Design the lower of two plates, 44 mm apart, that hold the six arms of a spraying drone. Datum: the plate's centre, x forward; arms lie at 30° and every 60° from there.

- Each arm socket: M3 screws 143 and 170 mm out, 17.5 mm to each side, and an M4 bolt at 163 mm.
- M3 spacers: 126 mm out, midway between arms.
- Circuit-board posts, M3: 64 mm out at 60, 120, 240 and 300°, and at (-114, 0).
- Manifold, M3: 16 mm out at 60 and 240°.
- Leg bolts, M4: (±141.2, ±20).
- Grommets for 20 mm holes: (-100, ±14), and (96, -6) in each arm's own axes.
- M16 cable glands: (102, ±22).

A rotor lifts with up to 177 N, 850 mm out. The cover leaves 155 mm from the centre between arms and 181 mm along them, 86 mm wide there. Expect spray mist. We need 300 a year.

Lift bends each arm upward, so this plate is pulled outward. About the middle of the socket screws the moment is 177 N × 693 mm = 123 N m. Over 44 mm that is 2.8 kN, or 0.7 kN on each of four M3 screws.

A 2 mm sheet of 7075-T6 then sees about 117 MPa of bearing pressure at each screw. It is flat, so laser cutting makes outline and holes in one operation with no tool to pay for. Anodising protects it from spray.

The outline follows the load: six lobes 76 mm wide reach 176 mm out, and the edge draws in to 151 mm between them. That leaves 4 to 5 mm to the cover. Corners have a 4 mm radius. Socket holes are 3.2 mm, close on the M3 screws that locate the arms; spacers and posts get 3.4 mm.

CAD program (CadQuery, mm):

```python
"""Bottom plate."""

from math import cos, radians, sin
import cadquery as cq

ARMS = 6
ARM_PITCH = 360 / ARMS
CLEAR = {3: 3.4, 4: 4.5, 5: 5.5, 6: 6.6}
ARM_BOLT_R = 163
SOCKET_SCREWS = [(x, y) for x in (143, 170) for y in (-17.5, 17.5)]
PLATE_T = 2
PLATE_LOBE, PLATE_LOBE_W, PLATE_BAY, PLATE_CORNER = 176, 76, 151, 4
SPACER_R = 126
GROMMET_HOLE = 20
HOSE_WAY, GLANDS = (96, -6), [(102, 22), (102, -22)]
GLAND_HOLE = 16.2
SIDE_BAYS = (60, 120, 240, 300)
PDB_POST_R = 64
PDB_TAIL_POST_X = -114
BATTERY_PADS = [(-100, 14), (-100, -14)]
MANIFOLD_SCREW_R = 16
LEG_TOP = (ARM_BOLT_R * cos(radians(ARM_PITCH / 2)), 139, -37.5)
LEG_BOLT_Y = (20, ARM_BOLT_R * sin(radians(ARM_PITCH / 2)))


def polar(r, angle):
    return r * cos(radians(angle)), r * sin(radians(angle))


def turned(points, angle):
    return [(x * cos(radians(angle)) - y * sin(radians(angle)), x * sin(radians(angle)) + y * cos(radians(angle))) for x, y in points]


BAYS = [ARM_PITCH * k for k in range(ARMS)]
LOBES = [a + ARM_PITCH / 2 for a in BAYS]
SPACERS = [polar(SPACER_R, a) for a in BAYS]
PDB_POSTS = [*[polar(PDB_POST_R, a) for a in SIDE_BAYS], (PDB_TAIL_POST_X, 0)]
GROMMETS = [*BATTERY_PADS, *[turned([HOSE_WAY], a)[0] for a in LOBES]]
MANIFOLD_SCREWS = [polar(MANIFOLD_SCREW_R, a) for a in SIDE_BAYS[::2]]
INNER_LEG_BOLTS = [(x, y) for y in (LEG_BOLT_Y[0], -LEG_BOLT_Y[0]) for x in (LEG_TOP[0], -LEG_TOP[0])]
PLATE_HOLES = [(3.2, [p for a in LOBES for p in turned(SOCKET_SCREWS, a)]), (CLEAR[4], [polar(ARM_BOLT_R, a) for a in LOBES]), (CLEAR[3], SPACERS)]
BOTTOM_HOLES = [(GROMMET_HOLE, GROMMETS), (GLAND_HOLE, GLANDS), (CLEAR[3], PDB_POSTS + MANIFOLD_SCREWS), (CLEAR[4], INNER_LEG_BOLTS)]


def plate_outline():
    root = (PLATE_BAY - PLATE_LOBE_W / 4) / cos(radians(30))
    lobe = [(root, -PLATE_LOBE_W / 2), (PLATE_LOBE, -PLATE_LOBE_W / 2), (PLATE_LOBE, PLATE_LOBE_W / 2), (root, PLATE_LOBE_W / 2)]
    return [p for a in LOBES for p in turned(lobe, a)]


plate = cq.Workplane("XY").polyline(plate_outline()).close().extrude(PLATE_T).edges("|Z").fillet(PLATE_CORNER)
for d, places in PLATE_HOLES + BOTTOM_HOLES:
    plate = plate.faces(">Z").workplane(origin=(0, 0, 0)).pushPoints(places).hole(d)

result = plate
```
